A toy tank's front wheels run free, and each needs a fixed axle. Measure y outward from the tank's middle, in mm.

The plastic chassis has a boss with a blind hole, 2.96 across, from its face at y = 32.7 down to y = 23.8. The acetal wheel has a bore of 3.15 and a hub 6.4 across, which should run between y = 33 and 40.5 with a few tenths of end play. A snap-on wheel face covers the end, and leaves a hollow 8 across as far as y = 44.

The wheel turns at up to 370 rpm. A child may push across it with 70 N, as far out as its rim at y = 42, or pull it outward. The line has a hand press and does no adjusting. 200,000 are needed each year.

One headed pin does the whole job: it is pressed into the chassis and its head keeps the wheel on. Heading suits 200,000 a year and wastes no steel. Nickel keeps off rust.

The shank is 3 mm across, 0.15 under the wheel's bore. It is knurled where it sits in the chassis, to hold against an outward pull. The tip bottoms in the blind hole at y = 23.8, so the pin's own length sets the end play and the fitter needs no gauge. The head's underside then lies at y = 40.7, which is 0.2 mm beyond the wheel. The head is 5.5 across and 1.2 high, and stays inside the wheel face's hollow.

The worst push bends the pin at the boss: 70 N × 9.3 mm = 0.65 N m, or 246 MPa on a 3 mm pin. That is close to yield for this soft steel, so it has to be tested.

The model, in FreeCAD:

```python
"""Idler axle. Its knurled tip bottoms in the chassis, which sets the wheel's end play.

z is the distance from the tank's middle, the brief's y. The knurl is not modelled: the shank is drawn plain.
"""

import FreeCAD as App
import Part
from FreeCAD import Vector

TRACK_Y = 34.5
WHEEL_HUB_TO = 6
SHAFT_D = 3
AXLE_HEAD_D = 5.5
AXLE_HEAD = 1.2
END_PLAY = 0.2
CHASSIS_HALF = 23.6


def turned(profile):
    """A solid of revolution about z, from (radius, z) corners."""
    points = [Vector(r, 0, z) for r, z in profile]
    face = Part.Face(Part.makePolygon(points + points[:1]))
    return face.revolve(Vector(0, 0, 0), Vector(0, 0, 1), 360)


def idler_axle_profile():
    r, head, tip, under = SHAFT_D / 2, AXLE_HEAD_D / 2, CHASSIS_HALF + 0.2, TRACK_Y + WHEEL_HUB_TO + END_PLAY
    return [(0, tip), (r - 0.3, tip), (r, tip + 0.3), (r, under), (head, under), (head, under + AXLE_HEAD - 0.3), (head - 0.3, under + AXLE_HEAD), (0, under + AXLE_HEAD)]


axle = turned(idler_axle_profile())

result = axle
Part.show(result)
```
